A 28 mm loudspeaker in the side of a child's robot needs a grille that also hides a screw, so it must go on without tools and come off with a pick for repair. From the speaker's centre, its recess is a teardrop of R16.15 with R4.35 centred 39.5 above, 1.5 mm deep; slots 6.6 wide at 15.6 below and 40.5 above lead past walls that end 9.5 under the outer face and can hold it there, and the speaker's rim, 14 in radius, lies 4.1 to 5.6 deep. Sound leaves through an opening 24.6 across. Indoor use; 40,000 a year.

ABS bends enough for a snap, and moulding forms grille and hooks together. The plate is 1.5 mm thick and lies flush with 0.15 of play. It has 127 holes of 1 mm, one in the middle and six rings at 2 mm pitch, which open about a fifth of the speaker's mouth and are too small for a pencil.

The two hooks are 6 wide and 1.1 thick, with 8 mm free below the plate. Bending by the barb's 0.55 mm strains them 1.5 × 1.1 × 0.55 / 8² = 1.4%, which ABS bears for a few fittings. The lower hook passes only 0.5 from the speaker's rim, so the back of its nose slopes away by 0.6 to leave room while it bends. The lower barb is square and holds firmly. The upper one slopes, so a pick draws the top out and the plate then tilts free.

The model, in CadQuery:

```python
"""Speaker insert."""

import math
import cadquery as cq

LONG_DRAFT = 0.6
TOP_Y = 112.5
INSERT_Y, INSERT_R, INSERT_TOP_R, INSERT_T = 73, 16, 4.2, 1.5
GRILLE_RINGS, GRILLE_PITCH, GRILLE_D = 6, 2, 1
CATCHES = [(-15.6, -1), (40.5, 1)]  # the insert's hooks: height over the grille's middle, and the way they point
CATCH_DEPTH, CATCH_W, CATCH_T, CATCH_BARB, CATCH_NOSE = 9.5, 6, 1.1, 0.55, 2.6
CATCH_LEAD = 0.6  # the back of each nose slopes, and so passes the speaker's rim while the hook is bent
CATCH_BACKS = [(0.15, 0.15), (-0.2, 0.3)]  # how far each barb's back lies below its ledge, at root and tip


def polar(radius, angle, centre=(0, 0)):
    return (centre[0] + radius * math.cos(math.radians(angle)), centre[1] + radius * math.sin(math.radians(angle)))


top = (0, TOP_Y - INSERT_Y)
lean = math.degrees(math.asin((INSERT_R - INSERT_TOP_R) / top[1]))  # where the straight sides touch both arcs

plate = (
    cq.Workplane("XY")
    .moveTo(*polar(INSERT_R, 180 - lean))
    .threePointArc((0, -INSERT_R), polar(INSERT_R, lean))
    .lineTo(*polar(INSERT_TOP_R, lean, top))
    .threePointArc((0, top[1] + INSERT_TOP_R), polar(INSERT_TOP_R, 180 - lean, top))
    .close()
    .extrude(-INSERT_T)
)

plate = plate.cut(cq.Workplane("XY").circle(GRILLE_D / 2).extrude(-INSERT_T))
for ring in range(1, GRILLE_RINGS + 1):
    holes = (
        cq.Workplane("XY")
        .polarArray(ring * GRILLE_PITCH, 90 + 5 * (ring == GRILLE_RINGS), 360, 6 * ring)
        .circle(GRILLE_D / 2)
        .extrude(-INSERT_T)
    )
    plate = plate.cut(holes)

# The lower barb is square; the upper one slopes, so a pick draws the top out, and the insert then tilts free
for (y, way), (root, tip) in zip(CATCHES, CATCH_BACKS):
    hook = (
        cq.Workplane(cq.Plane((0, y - way * CATCH_T / 2, -INSERT_T), (1, 0, 0), (0, 0, -1)))
        .rect(CATCH_W, CATCH_T)
        .extrude(CATCH_DEPTH + CATCH_NOSE - INSERT_T, taper=LONG_DRAFT)
    )
    nose = cq.Plane((0, y, -CATCH_DEPTH), (0, way, 0), (way, 0, 0))
    barb = (
        cq.Workplane(nose)
        .polyline([(-0.4, -root), (-0.4, -CATCH_NOSE), (-0.15, -CATCH_NOSE), (CATCH_BARB, -tip - 0.3), (CATCH_BARB, -tip)])
        .close()
        .extrude(CATCH_W / 2 - 0.3, both=True)
    )
    lead = (
        cq.Workplane(nose)
        .polyline([(-CATCH_T, 0), (-CATCH_T, -CATCH_NOSE), (CATCH_LEAD - CATCH_T, -CATCH_NOSE)])
        .close()
        .extrude(CATCH_W / 2, both=True)
    )
    plate = plate.union(hook.union(barb).cut(lead))

result = plate
```
